Background: a fingerless glove for a sound right hand needs a sleeve for the thumb, which leaves the hand at 33°.
Datum: the lower end of the thumb seam; z along the thumb, x toward the hand, y through its thickness.
- The thumb's axis is x = 0. It is up to 23 mm thick, and its tip reaches z = 101. The tip must stay bare.
- The glove's back and palm lie with their outer faces at y = ±13 from (0, 0) to (26.4, 67.5). From there their edges curve in round the side of the hand, in a quarter round of 13 mm outside radius each, and meet at (15.5, 74.6), y = 0. Both are sewn to the stall all along these edges.
- The thumb moves freely while the hand makes a fist.
- Worn on skin; 3,000 a year.

One piece of cloth folded round the outside of the thumb does this with no seam along the thumb's outer edge. The fold is a half round of 13 mm outside radius. With 1.5 mm fabric that leaves 23 mm inside, the thickness of the thumb.

From the fold, two equal flaps run toward the hand at y = ±13, level with the glove's back and palm, so the long seams lie flat. Their slanted edges follow these seams, about 72 mm long.

Along the short return the flaps must be drawn in, since the glove's edge curves from y = ±13 to y = 0. Flaps cut off level with that edge, with their corner at (14.3, 75.3), would not fit: each flap's edge would be 14 mm long against 19 mm on the glove (a quarter round of 12.25 mm mean radius). They would also be too narrow to meet there. From the fold's end at (0, 83), y = ±13, to where the glove's edges meet is √(15.5² + 13² + 8.4²) = 22 mm straight, and 23 mm round a 23 mm thumb, but that corner would be only 16 mm from the fold's end.

So the flap's corner is at (24, 86.6). Its edge is then √(2.4² + 19.1²) = 19 mm long too, and the corner is √(24² + 3.6²) = 24 mm from the fold's end, so the flaps can be drawn in to the glove as they are sewn and still leave room for the thumb. The spare cloth arches between thumb and forefinger; before the die is made, one stall is cut and sewn by hand to see that it lies well. The model below shows the piece folded but not yet sewn: its flaps are still flat, and their corners reach past the glove's edges.

At the fold the stall ends at z = 83, which leaves about 18 mm of the thumb bare. On the hand's side the flaps rise to z = 89. The piece bends only one way, so it is die-cut flat and folded when sewn.

CAD program (CadQuery, mm):

```python
"""Thumb stall."""

import cadquery as cq

CLOTH = 1.5
MIRROR_R, MIRROR_Z = 13, (38, 162)
MIRROR_LEFT = (-29, -35)
GUSSET_Z, GUSSET_FOOT, GUSSET_LEAN, GUSSET_L = 114, (-5, 43), 33, 83
GUSSET_FLAP = [(-44, 124), (-32, 128.7)]  # the second corner lies past the glove's edge, and is drawn in to its side when sewn


def between(ends, stations, at):
    """The value at a station, on the straight line through two others."""
    return ends[0] + (ends[1] - ends[0]) * (at - stations[0]) / (stations[1] - stations[0])


GUSSET_TOP = (between(MIRROR_LEFT, MIRROR_Z, GUSSET_Z) + MIRROR_R, GUSSET_Z)
GUSSET = cq.Location((GUSSET_FOOT[0], 0, GUSSET_FOOT[1]), (0, 1, 0), -GUSSET_LEAN)


def gusset_flap():
    """One flap of the thumb stall, across and along its fold."""
    corners = [(GUSSET.inverse * cq.Location((x, 0, z))).toTuple()[0] for x, z in (*GUSSET_FLAP, GUSSET_TOP)]
    return [(0, 0), (0, GUSSET_L), *[(x, z) for x, _, z in corners]]


inner_r = MIRROR_R - CLOTH
stall = (
    cq.Workplane("XY")
    .moveTo(0, MIRROR_R)
    .threePointArc((-MIRROR_R, 0), (0, -MIRROR_R))
    .lineTo(0, -inner_r)
    .threePointArc((-inner_r, 0), (0, inner_r))
    .close()
    .extrude(GUSSET_L)
)
flap = cq.Workplane("XZ", origin=(0, -MIRROR_R, 0)).polyline(gusset_flap()).close().extrude(-CLOTH)

result = stall.union(flap).union(flap.mirror("XZ"))
```
